The cabinet of a delivery robot stands on four supports, 57 mm above the deck, and a laser scanner looks out all round through that gap. Seen from the scanner, the front two have their axes 132 mm to each side and 142 ahead, the rear two 132 to each side and 162 behind, and none may hide more than 20 degrees of its view; each is fastened by two M6 x 12 screws from below and two from above, 28 mm apart in the sideways direction, through 3 mm plates. A hard stop with full goods puts up to 350 N down and 90 N sideways on one support, they can be seen from outside, and 4,000 are needed a year.

The same section from end to end, 4,000 times a year, suits an extrusion: 6063-T6, powder coated black in the bar because it shows in the gap, and only then sawn to 57 mm and tapped, so that threads and end faces stay free of powder.

The profile is a 48 x 36 mm box with 2.5 mm walls. Two round ports, 28 mm apart, run through it, each tied to both long walls by a web. They come out of the die with 5 mm holes, so M6 threads are tapped straight into them, 12 mm deep for 9 mm of screw. Two screws at each end also keep the post from twisting on the deck.

The scanner sets the limit on size. The front posts cover the angles from 34.5 to 51 degrees, which is 16.5 each, and the rear ones a little less.

The loads are small: 90 N on 57 mm is 5 N m. The walls are thick for the die's and the threads' sake.

The part in OpenSCAD (millimetres):

```openscad
// One post, drawn on its own axis: z = 0 is the deck's top, and x runs sideways.

$fn = 96;

DECK_Z = 213;
DECK_T = 3;
DECK_TOP = DECK_Z + DECK_T;
POST_W = 48;
POST_D = 36;
POST_PORT = 14;
POST_WALL = 2.5;
TIER_Z = [277, 604];
PLATE_T = 3;
FLOOR_TOP = -1;
POST_H = TIER_Z[0] + FLOOR_TOP - PLATE_T - DECK_TOP;
eps = 0.01;

function pair(x, y) = [[x, y], [-x, y]];

module rounded_rectangle(w, d, r) {
    offset(r = r)
        square([w - 2 * r, d - 2 * r], center = true);
}

// Round holes, to be cut from a section.
module holes(d, places) {
    for (p = places)
        translate(p)
            circle(d = d);
}

PORT_THREAD = 12; // depth of the M6 threads in each end

// M6 threads in both ends of a piece, to be cut from it.
module tap_ends(length, places) {
    for (p = places, z = [-eps, length - PORT_THREAD])
        translate([p[0], p[1], z])
            cylinder(r = 3, h = PORT_THREAD + eps);
}

module post_section() {
    difference() {
        union() {
            difference() {
                rounded_rectangle(POST_W, POST_D, 4);
                rounded_rectangle(POST_W - 2 * POST_WALL, POST_D - 2 * POST_WALL, 1.5);
            }
            for (p = pair(POST_PORT, 0))
                translate(p) {
                    circle(r = 5.5);
                    square([POST_WALL, POST_D - POST_WALL], center = true);
                }
        }
        holes(5, pair(POST_PORT, 0));
    }
}

module post() {
    difference() {
        linear_extrude(height = POST_H)
            post_section();
        tap_ends(POST_H, pair(POST_PORT, 0));
    }
}

post();
```
